An operator lifts this plate off a milling fixture for each new deck, then clamps it down. Datum: plate centre; x, y in mm.

- It presses through a pad below on a 384 × 268 deck, and must leave at least 2.5 of the deck's rim open. The tool holder's nut runs close past its top edge.
- Clamp studs at (−162, 15), (−12, 95), (12, −80), (144, 15), (166, −80) pull on steel seats, 17.8 × 35.8 × 5, long in y and flush on top. M4 screws from below hold each seat, 12.5 either side of the stud. The stud is 12 across.
- Handles on top: M6 from below at (±81, ±45).
- Pad: M4 from below at (±170, ±114), (±57, ±114).
- Bushes, 15 across, at (±84.25, −80); 10 mm steel pin at (0, 15).
- 740 N a clamp. The bare plate stays under 3 kg.
- 50 a year.

Weight decides the material. At 377 × 260 × 8 mm, 6061-T6 weighs 2.1 kg; steel would be 6.2 kg. The outline leaves 3.5 mm of rim at the sides and 4 mm along the other two edges.

The steel seats sink into pockets 5 mm deep, which leaves 3 mm of aluminium beneath. A seat spreads its 740 N over roughly 400 mm², about 1.8 MPa, so the thin floor is enough. A 13 mm hole in the floor passes the stud.

A 4.8 mm bevel round the top edge clears the tool holder's nut. The bushes and the steel pin are pressed into plain through holes with lead-ins. Every screw enters from below, so the top has no heads to collect chips.

It is milled from plate and anodised, with the press fits masked.

The model, in CadQuery:

```python
"""Pressure plate."""

import cadquery as cq

LEAD_IN = 0.5
PRESS = 0.03
CLEAR = {3: 3.4, 4: 4.5, 5: 5.5, 6: 6.6, 8: 9, 10: 11, 12: 13.5}
UPPER_R = 5
PLATE_D = 260
PLATE_W = 377
PLATE_T = 8
BEVEL = 4.8
KEY_PITCH = 19.25
KEY_COLUMNS = range(-9, 9)
KEY_ROWS = [15 - 19 * row for row in range(6)]
TOUCHPAD_CLAMP_Y = 95
CLAMPS = [(-162, KEY_ROWS[0], 0), (-12, TOUCHPAD_CLAMP_Y, 0), (12, KEY_ROWS[-1], 180), (144, KEY_ROWS[0], 0), (166, KEY_ROWS[-1], 180)]
AXES = [(x, y) for x, y, _ in CLAMPS]
KEY_X = {column: AXES[2][0] + column * KEY_PITCH for column in KEY_COLUMNS}
HEAD_HOLE = 13
SEAT_W, SEAT_L, SEAT_T, SEAT_R, SEAT_SCREW_Y = 18, 36, 5, 4, 12.5
SEAT_SCREWS = [(x, y + side * SEAT_SCREW_Y) for x, y in AXES for side in (-1, 1)]
HANDLE_X = 81
HANDLE_PITCH = 90
HANDLE_SCREWS = [(x, y) for x in (-HANDLE_X, HANDLE_X) for y in (-HANDLE_PITCH / 2, HANDLE_PITCH / 2)]
GUIDES = [(side * KEY_X[-5], KEY_ROWS[-1]) for side in (1, -1)]  # the two bushes, one on each side of the centre
GUIDE_BUSH_OD = 15
PAD_SCREWS = [(x, y) for x in (-170, -57, 57, 170) for y in (-114, 114)]
SENSOR_AT = (0, KEY_ROWS[0])
TARGET_D = 10


def from_below(body, places):
    underside = cq.Workplane(cq.Plane(origin=(0, 0, 0), xDir=(1, 0, 0), normal=(0, 0, -1)))
    # y runs the other way when seen from below
    return body.copyWorkplane(underside).pushPoints([(x, -y) for x, y in places])


def seat_hole(body, places, d):
    return from_below(body, places).cskHole(d, d + 2 * LEAD_IN, 90)


seat = cq.Sketch().rect(SEAT_W, SEAT_L).vertices().fillet(SEAT_R)

plate = (
    cq.Workplane("XY")
    .rect(PLATE_W, PLATE_D)
    .extrude(PLATE_T)
    .edges("|Z")
    .fillet(UPPER_R)
    .faces(">Z")
    .edges()
    .chamfer(BEVEL)  # clears the nut of the cutter's holder
)
plate = (
    plate.copyWorkplane(cq.Workplane("XY", origin=(0, 0, PLATE_T)))
    .pushPoints(AXES)
    .placeSketch(seat)
    .cutBlind(-SEAT_T)
    .pushPoints(AXES)
    .hole(HEAD_HOLE)
    .pushPoints(SEAT_SCREWS)
    .hole(CLEAR[4])
    .pushPoints(HANDLE_SCREWS)
    .hole(CLEAR[6])
    .pushPoints(PAD_SCREWS)
    .hole(4)  # M4
)
plate = seat_hole(plate, [SENSOR_AT], TARGET_D - PRESS)
plate = seat_hole(plate, GUIDES, GUIDE_BUSH_OD)

result = plate
```
